- A diagonal strut that stiffens a car wash portal along the bay, from the slab to a post.
- The post is 100 square steel tube and 2300 high. Datum: the foot of its bay-side face, on its centre line.
- The strut's foot may stand up to 1500 into the bay.
- A moving arch passes 22 to the inner side of the post's centre line. Keep at least 25 clear of it, and don't stand out past the post's outer side, 50 from the centre line.
- Push along the bay: 3.4 kN at 2360 height, when the arch runs into its buffers. The anchored posts can bear this alone.
- Constantly wet floor.
- Yearly need: 120.

The arch leaves a strip 47 wide, so 40 × 40 tube fits, with 26 to the arch and 6 inside the post's outer side. I set it 32° from upright: the axis meets the slab 1340 out and the post 2144 up. The strut ends 10 above the slab, on a foot plate, which makes it 2517 long.

If it took the whole push, it would carry 3.4 × 2360/2144 / sin 32° = 7.1 kN. With a 2 mm wall, I is about 69 500 mm⁴ and the strut buckles at 23 kN, so this light section will do.

The tube is galvanised and sawn to a mitre at both ends, one flat on the foot plate and one flat on the post, and is welded to both. Two 10 mm vents, 78 from the foot and 90 from the top, lie in the underside and let water out. A foot that isn't anchored needs friction of tan 32° = 0.62 at any load, and steel on a wet slab has only about 0.4, so it slips, leaves the load to the posts and doesn't stiffen the portal.

The strut therefore relies on an anchored foot plate. This is a piece of its own, which I ask of the portal's designer: galvanised steel, 40 wide, 180 long and 10 thick, with its middle 1340 out and two M12 anchors 130 apart along the bay, one on each side of the strut. It is no wider than the strut and ends 1430 out, so it keeps within the strip and the 1500. The plate is anchored first, because the strut leans over one anchor and would be in the drill's way. The strut, sawn 10 / cos 32° = 12 shorter at the foot to make room for the plate, is then welded to it along front and back only, so that water still gets out at the sides. Welding burns the zinc off, so these seams get zinc paint against the wet floor. If one strut took the whole push, each anchor would bear 1.9 kN of shear and, when the push pulls on the strut, 3.0 kN of lift. The model below is the strut alone, cut to stand on the plate.

The part in build123d (millimetres):

```python
"""Prop."""

from functools import cache
from math import cos, radians, sin
from build123d import *

SIDES = (-1, 1)  # lower and upper end
X, Y, Z = Vector(1, 0, 0), Vector(0, 1, 0), Vector(0, 0, 1)
EDGE_BREAK = 0.3  # brushed on the sawn ends
SMALL_TUBE, SMALL_WALL = 40, 2
VENT = 10
PROP_SPAN = 1340
PROP_ANGLE = 32
PROP_L = PROP_SPAN / sin(radians(PROP_ANGLE))  # the axis, from the slab to the post
FOOT_T = 10  # the anchored plate under the foot, a piece of its own


def on(point, way=Z, across=None):
    """A place whose z axis points that way."""
    way = Vector(way)
    return Location(Plane(origin=point, z_dir=way, x_dir=across or (X if abs(way.X) < 1e-6 else Y)))


def rod(point, way, diameter, length):
    """A cylinder from a point along a direction: a boss, or what a drill takes out."""
    return Solid.make_cylinder(diameter / 2, length, Plane(on(point, way)))


def square_tube(size, wall, length, plane, holes=(), taller=0):
    """Cold-formed hollow section (EN 10219, JIS G 3466) about its middle; holes are (point, direction, diameter, depth)."""
    with BuildPart(mode=Mode.PRIVATE) as part:
        with BuildSketch(plane):
            RectangleRounded(size, size + taller, 2 * wall)
            RectangleRounded(size - 2 * wall, size + taller - 2 * wall, wall, mode=Mode.SUBTRACT)
        extrude(amount=length / 2, both=True)
        for hole in holes:
            add(rod(*hole), mode=Mode.SUBTRACT)
    return part.part


def deburred(tube):
    """A tube with the edges of its two sawn ends broken."""
    with BuildPart(mode=Mode.PRIVATE) as part:
        add(tube)
        ends = part.faces().filter_by(GeomType.PLANE).sort_by(SortBy.DISTANCE)[-2:]
        fillet([edge for end in ends for edge in end.edges()], EDGE_BREAK)
    return part.part


PROP_VENTS = [((0, -SMALL_TUBE / 2, s * (PROP_L / 2 - 90)), Y, VENT, 10) for s in SIDES]


@cache
def make_prop():
    """Mitred to lie on its foot plate below and on the post above.

    Drawn upright about the middle of its axis from slab to post, with its underside toward -y. In place it leans 32 degrees toward the post,
    and that middle is 670 into the bay from the datum, 1072 up and 24 to the post's outer side.
    """
    with BuildPart() as part:
        add(square_tube(SMALL_TUBE, SMALL_WALL, PROP_L + 2 * SMALL_TUBE, Plane.XY, PROP_VENTS))
        lean = radians(PROP_ANGLE)
        split(bisect_by=Plane((0, 0, FOOT_T / cos(lean) - PROP_L / 2), z_dir=(0, sin(lean), cos(lean))))  # on top of the foot plate
        split(bisect_by=Plane((0, 0, PROP_L / 2), z_dir=(0, cos(lean), -sin(lean))))
    return deburred(part.part)


result = make_prop()
```
